For a tracked carrier's rollers we need the fixed shaft on which each one turns, 600 a year.

All positions are from the roller's middle. Two 6205 bearings, 25 mm bore, sit with their centres at ±38.5; the shaft must slide through them by hand. Sleeves of 25.04 mm bore are bonded on outside the bearings, and saddles carry these at ±61. The frame's walls have their inner faces at ±64. Shims between shaft end and wall, 0.5 to 2 mm each, take up what welding leaves. An M12 bolt comes through each wall into the shaft and clamps it, with up to 20 mm of its thread inside.

Laden on a kerb, one roller takes 7 kN. The shaft doesn't rotate. Mud and water outside the seals.

The bearings fix the diameter at 25 mm, and 24.98 mm gives the sliding fit. What remains is whether that is strong enough, and how the ends are held.

Each end carries 3.5 kN with 22.5 mm between saddle and bearing: 79 Nm. Even at the bearing, where the drilled end still reaches in, that is 53 MPa. C45 has several times that, and its threads stand repeated tightening better than mild steel's.

The shaft is 126 mm long, 2 mm less than the walls are apart, so a 1 mm shim at each end is the normal case and there is room to correct either way. The M12 threads are 24 mm deep in holes of 28, so a bolt with 20 mm inside never bottoms. One plain diameter with 1 mm chamfers needs no shoulders, and goes in from either side.

The part in FreeCAD (millimetres):

```python
"""Roller shaft."""

import FreeCAD as App
import Part
from FreeCAD import Vector

ROLLER_BEARING = (25, 52, 15)  # 6205
SHIM_T = 1  # at each end of a wheel's shaft; 0.5 to 2, chosen to fill what welding and coating leave
AXLE_PLAY = 0.02
CHANNEL_W = 140
CHANNEL_T = 6
CHANNEL_IN = CHANNEL_W / 2 - CHANNEL_T

AXLE_THREAD = 24  # depth of the M12 in each end
d = ROLLER_BEARING[0] - AXLE_PLAY
half = CHANNEL_IN - SHIM_T

r = d / 2
part = Part.makeCylinder(r, 2 * half, Vector(0, 0, -half))
part = part.makeChamfer(1, [e for e in part.Edges if isinstance(e.Curve, Part.Circle)])

holes = []
for side in (1, -1):
    end = Vector(0, 0, side * half)
    inward = Vector(0, 0, -side)
    holes.append(Part.makeCylinder(6, AXLE_THREAD, end, inward))
    holes.append(Part.makeCylinder(5.1, AXLE_THREAD + 4, end, inward))
part = part.cut(holes).removeSplitter()

result = part
Part.show(result)
```
